Job: pass 0.067 N m at stall from one wheel of a servo's train to the next, at up to 1,710 rpm, in grease.

Neighbours, with z in mm from the servo's underside:
- The driven wheel has 34 teeth of module 0.3, shifted -0.6. It stands at 6.3 centres, z 22.3 to 24.1.
- The driving wheel is a separate hood-shaped piece on our axis. Its roof is 1 thick, z 21.1 to 22.1, and it has to be locked to this part against turning. Its teeth are driven at a radius of 4.95, z 20.55, on the driven wheel's side.
- Two bushes of 1.0 bore carry the shaft. The faces it runs against are at z 21.0 and 28.0, and each bore is 1.1 deep.

Flanks stay as hobbed after any heat treatment. The yearly need is 1,500.

At 6.3 mm centres the mate's 34 teeth leave eight here. Their root is only 2.0 mm across. A 1 mm pin through a bore would take all the bending at the teeth, so the journals are solid with them instead. The steel is 16MnCr5, hobbed, case-hardened and ground on the journals.

A shift of 0.6 module keeps the hob from undercutting. The teeth reach from the lower shoulder to just above the driven wheel. Their lowest 1.05 mm is turned down to 2.8 mm and becomes the key for the hood's roof. The roof is pressed on with 0.01 mm of grip across these lands, so they are ground after hardening too.

From the teeth up to the far bush runs a plain shank of 1.9 mm. It is thinner than the tooth root, so the hob can run out over it.

Both journals are 0.985 mm across, with 0.015 mm of play. The lower one carries about 30 N at 0.57 mm from its root, which is 180 MPa. The shoulders leave 0.05 mm of end play at each bush.

The part in CadQuery (millimetres):

```python
"""Second pinion. Its lower shoulder is z = 0 here, 21.05 above the servo's underside."""

import math
import cadquery as cq


class Gear:
    def __init__(self, module, teeth, shift, addendum, thinning):
        self.module = module
        self.teeth = teeth
        self.shift = shift
        self.addendum = addendum
        self.thinning = thinning


Z_CEILING = 28.2
SECOND_PINION = Gear(0.3, 8, 0.6, 0.83, 0.04)
PRESSURE_ANGLE = math.radians(20)


def tip_d(gear):
    return gear.module * (gear.teeth + 2 * gear.shift + 2 * gear.addendum)


def base_d(gear):
    return gear.module * gear.teeth * math.cos(PRESSURE_ANGLE)


def root_d(gear):
    return gear.module * (gear.teeth + 2 * gear.shift - 2.5)


class Bush:
    def __init__(self, bore, seat, length, flange):
        self.bore = bore
        self.seat = seat
        self.length = length
        self.flange = flange


SMALL_BUSH = Bush(1, 2, 0.9, 2.6)
BUSH_FLANGE_H = 0.2
JOURNAL_PLAY = 0.015
GEAR_END_PLAY = 0.05
GEAR_CHAMFER = 0.15
JOURNAL_FILLET = 0.1
Z_TOWER = 20.8
SECOND_H, SECOND_STUB_H, SECOND_STUB_D, SECOND_SHANK_D = 3.1, 1.05, 2.8, 1.9
Z_SECOND = Z_TOWER + BUSH_FLANGE_H + GEAR_END_PLAY
Z_GEAR_TOP = Z_CEILING - BUSH_FLANGE_H - GEAR_END_PLAY
SECOND_TOP = Z_GEAR_TOP - Z_SECOND
SMALL_JOURNAL = SMALL_BUSH.length + BUSH_FLANGE_H


def polar(radius, angle):
    return radius * math.cos(angle), radius * math.sin(angle)


def half_tooth(gear, radius):
    """Half the angle that an involute tooth spans at this radius."""
    roll = math.acos(min(base_d(gear) / 2 / radius, 1))
    thickness = math.pi / 2 + 2 * gear.shift * math.tan(PRESSURE_ANGLE) - gear.thinning
    return thickness / gear.teeth + math.tan(PRESSURE_ANGLE) - PRESSURE_ANGLE - math.tan(roll) + roll


def teeth_sketch(gear, root, tip):
    """Involute teeth between two radii, the first on +x."""
    pitch, start = 2 * math.pi / gear.teeth, max(root, base_d(gear) / 2)
    radii = [start + (tip - start) * share for share in (0, 0.12, 0.35, 0.65, 1)]
    foot = half_tooth(gear, root)
    sketch = cq.Workplane("XY").moveTo(*polar(root, -foot))
    for k in range(gear.teeth):
        middle = k * pitch
        rising, falling = [[polar(r, middle + side * half_tooth(gear, r)) for r in radii] for side in (-1, 1)]
        falling.reverse()
        if start > root:
            sketch = sketch.lineTo(*rising[0])
        sketch = (
            sketch.spline(rising[1:], includeCurrent=True)
            .threePointArc(polar(tip, middle), falling[0])
            .spline(falling[1:], includeCurrent=True)
        )
        if start > root:
            sketch = sketch.lineTo(*polar(root, middle + foot))
        sketch = sketch.threePointArc(polar(root, middle + pitch / 2), polar(root, middle + pitch - foot))
    return sketch.close()


def pinion(gear, height, stub_d, stub_h):
    """Teeth that stand on z = 0; their lower end is turned down to a stub with a lead-in."""
    land, outside = stub_d / 2, tip_d(gear)
    turning = (
        cq.Workplane("XZ")
        .polyline([(land - GEAR_CHAMFER, 0), (outside, 0), (outside, stub_h), (land, stub_h), (land, GEAR_CHAMFER)])
        .close()
        .revolve(360, (0, 0, 0), (0, 1, 0))
    )
    return teeth_sketch(gear, root_d(gear) / 2, tip_d(gear) / 2).extrude(height).cut(turning)


def journal_d(bush):
    return bush.bore - JOURNAL_PLAY


def journal(bush, length, root=JOURNAL_FILLET):
    """It stands on z = 0, with a round root and a chamfered end."""
    r = journal_d(bush) / 2
    bulge = root * (1 - math.sqrt(0.5))
    return (
        cq.Workplane("XZ")
        .moveTo(0, 0)
        .lineTo(r + root, 0)
        .threePointArc((r + bulge, bulge), (r, root))
        .lineTo(r, length - GEAR_CHAMFER)
        .lineTo(r - GEAR_CHAMFER, length)
        .lineTo(0, length)
        .close()
        .revolve(360, (0, 0, 0), (0, 1, 0))
    )


small_journal = journal(SMALL_BUSH, SMALL_JOURNAL)

result = (
    pinion(SECOND_PINION, SECOND_H, SECOND_STUB_D, SECOND_STUB_H)
    .union(cq.Workplane("XY").circle(SECOND_SHANK_D / 2).extrude(SECOND_TOP))
    .union(small_journal.translate((0, 0, SECOND_TOP)))
    .union(small_journal.rotate((0, 0, 0), (1, 0, 0), 180))
)
```
